Each end of a servo motor's rotor core needs a ring that holds the core's sheets together and gives a place to correct balance. The rotor turns at 2000 rpm and reaches about 110 °C.

Requirements, from the core's end face as z = 0:
- Shaft: steel seat 50.06 across. At the front end a 58 mm collar stands at z = 8 and the ring fills the space up to it.
- Core: 96 across, with pegs 3 across and up to 0.25 high on a 72 circle.
- Magnets: start at 96 across, level with the core's end; the ring may not touch them or give their flux a path.
- Balance: about 100 g mm to correct at each end, by adding weight.
- No keys or screws in the shaft for it.
- 5,000 a year, two a motor.

With no key or screw, the ring has to hold by a shrink fit, and that decides the material. An aluminium ring on a steel shaft would lose 12e-6 × 50 × 90 = 0.05 of its 0.06 mm at 110 °C. C45 expands with the shaft and stays tight. The ring is turned from hollow bar and ground in the bore to 50.

It is 8 thick, to fill the space up to the collar, and 95 across, so it ends 0.5 mm a side below the magnets. The face toward the core is relieved by 0.5 inside a diameter of 78. That clears the pegs and makes the ring press on the core's rim, where the sheets would otherwise spread.

Twelve 5 mm holes on an 86 circle take balance weights. A steel plug in one weighs 1.2 g and corrects 53 g mm.

The part in build123d (millimetres):

```python
"""End ring. The relieved face clears the pegs and bears on the core's rim.

Here z runs the other way from the brief: z = 0 is the face away from the core, and the core's end face is at z = 8."""

import math
from build123d import *

LEAD = 0.5  # lead-in chamfers


def ring_of(count, d, start=0):
    turns = [math.radians(start + 360 * k / count) for k in range(count)]
    return [(d / 2 * math.cos(a), d / 2 * math.sin(a)) for a in turns]


CORE_SEAT_D = 50
RING_D, RING_T, RING_RELIEF, BALANCE_HOLES, BALANCE_D = 95, 8, (78, 0.5), ring_of(12, 86), 5  # steel like the shaft, so they stay tight when hot; they end below the magnets


def turned(section, r=0, corners=()):
    """A ring or disc from its section (radius, z), with the numbered corners rounded."""
    with BuildPart() as body:
        with BuildSketch(Plane.XZ) as cut:
            Polygon(*section, align=None)
            if corners:
                fillet([min(cut.vertices(), key=lambda v: math.dist((v.X, v.Y), section[k])) for k in corners], r)
        revolve(axis=Axis.Z)
    return body.part


def facing(points, z, way=1):
    """Places on a face at z that looks toward +z or -z."""
    return [Location((x, y, z), (0 if way > 0 else 180, 0, 0)) for x, y in points]


def bored(d, depth, sink_d=0, sink=0):
    """A clearance hole under z = 0, with its counterbore."""
    mouth = [(sink_d / 2, 0), (sink_d / 2, -sink), (d / 2, -sink)] if sink else [(d / 2, 0)]
    return turned([(0, 0), *mouth, (d / 2, -depth), (0, -depth)])


RING_SECTION = [(CORE_SEAT_D / 2 + LEAD, 0), (RING_D / 2 - LEAD, 0), (RING_D / 2, LEAD), (RING_D / 2, RING_T - LEAD), (RING_D / 2 - LEAD, RING_T), (RING_RELIEF[0] / 2, RING_T),
                (RING_RELIEF[0] / 2, RING_T - RING_RELIEF[1]), (CORE_SEAT_D / 2 + LEAD, RING_T - RING_RELIEF[1]), (CORE_SEAT_D / 2, RING_T - RING_RELIEF[1] - LEAD), (CORE_SEAT_D / 2, LEAD)]

with BuildPart() as ring:
    add(turned(RING_SECTION))
    with Locations(*facing(BALANCE_HOLES, RING_T)):
        add(bored(BALANCE_D, RING_T), mode=Mode.SUBTRACT)

result = ring.part
```
